Between the roof of a machine housing and the cabinet door below it, a gap must be closed against rain yet vent the space above the cabinet through at least 120 cm² of openings, mesh not counted. Taking the tops of the two side rails as height zero and the door's outer face as depth zero, M6 threads wait in the rails 438 mm each side of the middle and 25 mm in, the roof's underside is 99 mm up and its rear lip ends 80 mm up and 14 mm in, the roof's sides stand 458 mm from the middle at the bottom and close in to about 438 mm at the top, and the door's top edge lies 30 mm below zero. An insect mesh of 824 x 64 mm with eyelets 806 mm apart goes behind the openings; 60 are made a year.

One 2 mm sheet of DC01, laser-cut, folded and powder coated, does three jobs.

Its lower part is a ledge that lies on the rails and takes the two M6 screws. The ledge runs 5 mm past the door's face and turns down by 14 mm, so water drips off outside the door. It is 910 mm wide, 3 mm clear of the roof's sides.

From 40 mm in, the sheet rises to 2 mm below the roof, leaning 25 degrees inward. All of that slope lies under the roof's overhang, behind its lip, so falling rain misses it. This part tapers because the roof narrows: it is 910 mm wide at its foot and 870 mm at its top, which leaves 3 to 4 mm on each side. A straight slope of 830 mm would cover the mesh, but at each end it leaves a gap to the roof's side, 43 mm wide at the foot and 23 mm at the top, where driven rain and insects pass the mesh.

Forty slots of 54 x 7.5 mm, slanted 30 degrees to either side, open 40 x 393 mm² = 157 cm². Two holes 806 mm apart hold the mesh.

CAD program (build123d, mm):

```python
"""Apron. The sloping vent under the hood's lip, with the ledge over the door."""

from math import cos, hypot, radians, sin, tan
from build123d import *

X = Vector(1, 0, 0)
Z = Vector(0, 0, 1)
SIDES = (1, -1)  # right, left
CLEAR = {3: 3.4, 4: 4.5, 5: 5.5, 6: 6.6, 8: 9, 10: 11, 12: 13.5, 16: 17.5, 20: 20.5, 22: 22.5}  # holes for screws
SHEET, BEND_R = 2, 2  # covers and cabinet
RAIL_X = 438
POST = 40
FRAME_X = RAIL_X + POST / 2
EAVES_Z = 1345
HOOD_Z = 1446
APRON_Y, APRON_LEAN, APRON_LEDGE, APRON_SCREW_Y = 40, 25, -5, 25
APRON_TRIM = [(456, 0), (434, 110), (456, 110)]  # cut off the slope's corners, as the hood narrows: 910 wide at its foot, 870 at its top
APRON_SLOTS, APRON_PITCH, APRON_FIRST, APRON_SLOT, APRON_SLANT, APRON_SLOT_AT = 20, 17.5, 34, (54, 7.5), 30, 40
SCREEN_SCREW_X = 403


def outline(points):
    """A closed outline; a third number rounds that corner."""
    with BuildSketch() as sketch:
        Polygon(*[p[:2] for p in points], align=None)
        for radius in sorted({p[2] for p in points if len(p) > 2 and p[2]}):
            spots = [p[:2] for p in points if p[2:] == (radius,)]
            fillet([v for v in sketch.vertices() if any(hypot(v.X - x, v.Y - y) < 1e-4 for x, y in spots)], radius)
    return sketch.sketch


def folded(points, t, r):
    """The section of a folded sheet: the points run along one face, and the metal lies to their left."""
    path = [Vector(*p[:2]) for p in points]
    ways = [(b - a).normalized() for a, b in zip(path, path[1:])]
    face, back = [], []
    for k, p in enumerate(path):
        before, after = ways[max(k - 1, 0)], ways[min(k, len(ways) - 1)]
        q = p + Z.cross(before + after) * t / (1 + before.dot(after))
        inner = points[k][2] if len(points[k]) > 2 else r
        turn = before.cross(after).Z
        radii = (0, 0) if abs(turn) < 1e-6 else (inner + t, inner) if turn > 0 else (inner, inner + t)
        face.append((p.X, p.Y, radii[0]))
        back.append((q.X, q.Y, radii[1]))
    return outline(face + back[::-1])


def slots(size, places):
    """Round-ended slots at (x, y, angle from upright)."""
    with BuildSketch() as sketch:
        with Locations(*[Location((x, y), 90 + angle) for x, y, angle in places]):
            SlotOverall(*size)
    return sketch.sketch


def across(section, start, end, mode=Mode.ADD):
    """Extrudes a (y, z) sketch along x."""
    extrude(Plane.YZ.offset(start) * section, end - start, dir=X, mode=mode)


def boss(d, points, way, length, mode=Mode.ADD):
    with Locations(*[Plane(p, z_dir=way) for p in points]):
        Cylinder(d / 2, length, align=(Align.CENTER, Align.CENTER, Align.MIN), mode=mode)


def drill(d, points, way, depth):
    boss(d, points, way, depth, Mode.SUBTRACT)


def about(half):
    return -half, half


def polar(r, angle):
    return r * cos(radians(angle)), r * sin(radians(angle))


APRON_FACE = Plane((0, APRON_Y, SHEET), x_dir=X, z_dir=(0, *polar(1, 180 - APRON_LEAN)))

rise = HOOD_Z - SHEET - 2 - EAVES_Z
top = (APRON_Y + (rise - SHEET) * tan(radians(APRON_LEAN)), rise)
field = [(s * (APRON_FIRST + k * APRON_PITCH), APRON_SLOT_AT, s * APRON_SLANT) for s in SIDES for k in range(APRON_SLOTS)]
with BuildPart() as part:
    across(folded([top, (APRON_Y, SHEET), (APRON_LEDGE, SHEET), (APRON_LEDGE, -12)], SHEET, BEND_R), *about(FRAME_X - 3))
    for s in SIDES:
        extrude(APRON_FACE * outline([(s * x, y) for x, y in APRON_TRIM]), SHEET, dir=-APRON_FACE.z_dir, mode=Mode.SUBTRACT)
    extrude(APRON_FACE * slots(APRON_SLOT, field), -SHEET, mode=Mode.SUBTRACT)
    drill(CLEAR[6], [(s * RAIL_X, APRON_SCREW_Y, 0) for s in SIDES], Z, SHEET)
    drill(CLEAR[6], [APRON_FACE.from_local_coords((s * SCREEN_SCREW_X, APRON_SLOT_AT)) for s in SIDES], -APRON_FACE.z_dir, SHEET)

result = part.part
```
